Between a flat coolant duct and the folded stainless screen beneath it lies an 8 mm gap, which ribs must prop so that a chip wedged under the screen loads the duct and not the screen's screws. Across the duct's width, the screen's floor is flat for 55 mm either side of the middle and then rises at 30 degrees, with a 2 mm inner bend radius; ribs stand every 22.5 mm over solid strips 5.5 mm wide, five of the eleven cross 32 mm holes in the duct's underside, and the two outermost must also close the screen's ends to anything thicker than 2 mm. A wedged chip 28 mm wide can put 6.35 kN on a single rib, in emulsion with fines, and at eleven to a screen we need 660 a year.

The rib fills the gap's own shape: 8 mm high over the flat floor, then following the 30 degree ramps upward. I stop it where it has thinned to 1.5 mm, 66 mm from the middle. A sharper point would burn away in cutting and welding, and what stays open beyond it is too narrow for a 2 mm chip. The lower corners are rounded by 2 mm to sit in the screen's bends.

At 4 mm thick it stays within the 5.5 mm solid strip and covers no slot. Where the duct backs it, the worst load gives 6,350 / (28 x 4) = 57 MPa in compression. Under a 32 mm hole the rib is a beam across 32 mm, and the same load gives 3,175 x 9 / 42.7 = 670 MPa, more than three times the 210 MPa or so at which 304 yields. A thicker rib doesn't cure that: even one that fills the 5.5 mm strip bears 670 x 4 / 5.5 = 487 MPa. So I ask the duct's designer for twenty 16 mm holes in place of the ten of 32 mm: two in each space between ribs, midway between them and 28 mm either side of the duct's middle. A strip of the duct 6.5 mm wide or more then backs every rib. Even with no help from that strip, a rib across 16 mm would bear only 227 x 16² / 8 / 42.7 = 170 MPa. The new holes have 40 cm² in all, through which the pump's 40 l/min rises at less than 0.2 m/s. The rib depends on this change: over the 32 mm holes, five of the eleven would bend.

Stainless 304 matches the screen, to which it is welded. One flat laser-cut shape serves all eleven places, end closures included.

The part in build123d (millimetres):

```python
"""Screen rib. It props the screen against the duct, so what is wedged under the screen loads no screw. The outer two close the tray's ends"""

from math import atan2, cos, degrees, radians, sin, tan
from build123d import *

DUCT_W = 150
DUCT_H = 50
DUCT_T = 5
DUCT_R = 2 * DUCT_T
SCREEN_T = 2
SCREEN_RAMP = 20
SCREEN_LEAD = 30
RIB_T = 4
RIB_H = 8
SLOT_W = 1.5


def polar(r, angle, at=(0, 0)):
    return at[0] + r * cos(radians(angle)), at[1] + r * sin(radians(angle))


def bearing_of(a, b):
    return degrees(atan2(b[1] - a[1], b[0] - a[0]))


def outline(*corners):
    """A polygon; a third number rounds that corner."""
    with BuildSketch() as sketch:
        Polygon(*[c[:2] for c in corners], align=None)
        for x, y, radius in (c for c in corners if len(c) == 3):
            fillet(sketch.vertices().sort_by_distance((x, y, 0))[0], radius)
    return sketch.sketch


def screen_inside():
    """The corners of the screen's inside, from one side of the duct round to the other."""
    half, low = DUCT_W / 2, -DUCT_H / 2 - RIB_H
    corners = [(half, DUCT_H / 2 - DUCT_R), (half, low + SCREEN_RAMP * tan(radians(SCREEN_LEAD))), (half - SCREEN_RAMP, low)]
    return corners + [(-y, z) for y, z in corners[::-1]]


_, knee, heel, *_ = screen_inside()
tip = polar((RIB_H - SLOT_W) / sin(radians(SCREEN_LEAD)), bearing_of(heel, knee), heel)
corners = [(tip[0], -DUCT_H / 2), tip, (*heel, SCREEN_T)]
with BuildPart() as rib:
    extrude(Plane.YZ * outline(*corners, *[(-y, *rest) for y, *rest in corners[::-1]]), RIB_T / 2, both=True)

result = rib.part
```
